This is the top of a 2U rack enclosure, removed to reach its cables. Datum: the box's front edge, mid-width, underside; y runs back, z up.
- It goes on and off from behind, in the rack, by hand, with 50 N at most, and must not lift.
- Nothing may stand above z 88.9.
- Side walls: inner faces at x ±213.8, top edges at z 88. Each carries three nuts, 7.9 across and 2 high, at y 10.5, 42.5, 74.5, z 78, and has a 4.2 mm hole at y 46, z 68.
- Rear wall: outer face at y 296.4, slots 16 x 3 at x 0, ±140, z 76.5, and a ledge inside with its top at z 86.8.
- The drawer below reaches z 86 at its sides. Between x ±200 its front panel is set back, with its rear face at y 17, and the recess before it stays open at the top. The panel's top flange falls to the rear from z 85.5, to pass under a cover that sags.
- Dry equipment room; 24,000 a year.

Screws in the top can't be reached in a rack, so the features already in the walls do the holding. The cover is 1.2 mm DC01, dimpled, lanced and blanked in a die, with three skirts bent on the brake and powder all over.

The side skirts run 0.4 mm inside the walls. A slot 8.6 high, open to the front, lets each skirt sit on the nuts, while the finger below passes under the rear two with 0.7 mm to spare. That stops the front lifting. At the rear, three lugs 12 wide are lanced from the skirt, bent inward at R0.6 and enter the wall's slots with 0.9 mm above and below.

The finger is free at its front end, so it can flex. Its dimple is 1 mm high and, after the 0.4 gap, enters the hole by 0.6. I expect release at about 36 N, still to be tested. The rear skirt lies 0.4 mm off the wall and gives no grip, so the cover can't be started from behind: with the drawer out, push its two front corners to the rear, at about 18 N each, then draw it off from behind. The front edge has a notch 400 x 18.

CAD program (CadQuery, mm):

```python
"""Cover."""

import cadquery as cq

BOTH = (-1, 1)
WIDTH, DEPTH, HEIGHT = 430, 298, 88
SIDE, MID = WIDTH / 2, HEIGHT / 2
SHEET, BEND_R = 1.2, 1.2
NOTCH_W, NOTCH_D = 400, 18
SKIRT_H, REAR_SKIRT_H, SKIRT_GAP, SKIRT_END = 25, 15, 0.4, 294
SKIRT_X = SIDE - SHEET - SKIRT_GAP
REAR_W = 420
LUG_W, LUG_L, LUG_R, LUG_XS, LUG_Z = 12, 5, 0.6, (-140, 0, 140), 76.5
FINGER_TIP, FINGER_ROOT, SKIRT_SLOT = 38, 80, 8.6
DIMPLE_D = 2.6
DIMPLE_H = 1
DIMPLE_Y = 46
DIMPLE_Z = 68
M4_NUT = (7.9, 2)
EAR_SCREWS = [(y, MID + z) for y in (10.5, 42.5, 74.5) for z in (-34, 34)]
SKIRT_SLOT_Z = EAR_SCREWS[-1][1] + (M4_NUT[0] - SKIRT_SLOT) / 2  # the skirts sit on the upper nuts


def block(xs, ys, zs):
    """A box between two x, two y and two z."""
    return cq.Workplane(origin=(xs[0], ys[0], zs[0])).box(
        xs[1] - xs[0], ys[1] - ys[0], zs[1] - zs[0], centered=False
    )


def bent(outer, inner, bends, radius=BEND_R):
    """The sheet between an outer and an inner block, bent round the selected edges."""
    return outer.edges(bends).fillet(radius + SHEET).cut(inner.edges(bends).fillet(radius))


half, low = SHEET / 2, HEIGHT - SKIRT_H
cover = bent(
    block((-SKIRT_X, SKIRT_X), (0, SKIRT_END), (low, HEIGHT)),
    block((SHEET - SKIRT_X, SKIRT_X - SHEET), (0, SKIRT_END), (low, HEIGHT - SHEET)),
    "|Y and >Z",
)
rear_xs, rear_low = (-REAR_W / 2, REAR_W / 2), HEIGHT - REAR_SKIRT_H
cover = cover.union(
    bent(
        block(rear_xs, (SKIRT_END, DEPTH), (rear_low, HEIGHT)),
        block(rear_xs, (SKIRT_END, DEPTH - SHEET), (rear_low, HEIGHT - SHEET)),
        "|X and >Y and >Z",
    )
)
cover = cover.cut(block((-NOTCH_W / 2, NOTCH_W / 2), (0, NOTCH_D), (low, HEIGHT)))

# Fingers
cover = cover.cut(
    cq.Workplane("YZ", origin=(0, 0, SKIRT_SLOT_Z))
    .slot2D(2 * FINGER_ROOT, SKIRT_SLOT)
    .extrude(SIDE, both=True)
)
cover = cover.cut(
    block((-SIDE, SIDE), (-FINGER_TIP, FINGER_TIP), (SKIRT_SLOT_Z - SKIRT_H, SKIRT_SLOT_Z))
)

# Lanced lugs, each bent inward on a round root
root = LUG_Z - half - LUG_R
lug_end = DEPTH - half - LUG_L
for x in LUG_XS:
    xs = (x - LUG_W / 2, x + LUG_W / 2)
    cover = cover.cut(block(xs, (DEPTH - SHEET, DEPTH), (root, LUG_Z + LUG_L)))
    cover = cover.union(
        bent(
            block(xs, (lug_end, DEPTH), (root - SHEET, LUG_Z + half)),
            block(xs, (lug_end, DEPTH - SHEET), (root - SHEET, LUG_Z - half)),
            "|X and >Y and >Z",
            radius=LUG_R,
        )
    )

# Dimples, each with its pit behind it
for s in BOTH:
    dimple, pit = (
        cq.Workplane(
            obj=cq.Solid.makeCone(
                DIMPLE_D / 2 + DIMPLE_H,
                DIMPLE_D / 2,
                DIMPLE_H,
                pnt=cq.Vector(s * x, DIMPLE_Y, DIMPLE_Z),
                dir=cq.Vector(s, 0, 0),
            )
        )
        for x in (SKIRT_X, SKIRT_X - SHEET)
    )
    cover = cover.union(dimple).cut(pit)

result = cover
```
